A permanent-magnet rotor needs an end ring on each side, so 100,000 a year. The rings close the ends of the magnets, and give the balancer evenly spaced places to add small amounts of putty.

Sizes are about the shaft's axis. The shaft's seat is 8.98 mm in diameter. The iron core is 14.2 across, and the magnets on it reach 18.2. Glass tape is wound tightly over the magnets and both rings. At the front the ring fills the 1.0 mm between the core and an 11 mm collar on the shaft. The stator's bore is 19.

The rotor turns at up to 5,000 rpm. The ring must not give the magnets' field a short way round from pole to pole.

Steel would bridge the poles at the magnets' ends, so the ring is brass C260. It is flat and 1 mm thick, which suits stamping; the bore is then reamed to 9.0 mm, leaving 0.02 on the shaft for a bond.

The outside is 18.2 mm, level with the magnets, so the tape lies flat across the joint.

Eight through holes of 1.5 mm take the putty, one every 45°. Each holds 1.8 mm³. They sit at 6.8 mm radius, which puts their inner edge 0.55 mm outside the shaft's collar, so they stay open to the balancer. Core and magnets close them from behind.

Filled flush, the holes are too small to balance the rotor. Core and magnets weigh 48 g, and the 0.02 mm of play lets them sit 0.01 mm off the axis, which is 0.48 g mm. Four neighbouring holes in each ring, full of putty at 2 g/cm³, correct only 0.13 g mm in all. So the putty stands proud of its hole, in a dab up to 2.5 mm wide and 2 mm high; the same four places on each ring then correct 0.8 g mm. The front bearing is 3.1 mm from the ring, which leaves 1.1 mm clear. A dab ends 1.05 mm inside the ring's edge, so the rotor still passes through the stator's bore. The dabs are put on at the balancer and differ from rotor to rotor, so the model shows the ring with its holes open.

The model, in CadQuery:

```python
"""Balance ring. Its holes take the balancing putty."""

import cadquery as cq

CORE_BORE = 9
CORE_D = 14.2
POLES = 8
MAGNET_THICK = 2
ROTOR_D = CORE_D + 2 * MAGNET_THICK
BALANCE_THICK, BALANCE_HOLE, BALANCE_HOLE_R = 1, 1.5, 6.8  # the putty may stand proud of a hole, 2.5 wide and 2 high at most


result = (
    cq.Workplane("XY")
    .circle(ROTOR_D / 2)
    .circle(CORE_BORE / 2)
    .polarArray(BALANCE_HOLE_R, 0, 360, POLES)
    .circle(BALANCE_HOLE / 2)
    .extrude(BALANCE_THICK)
)
```
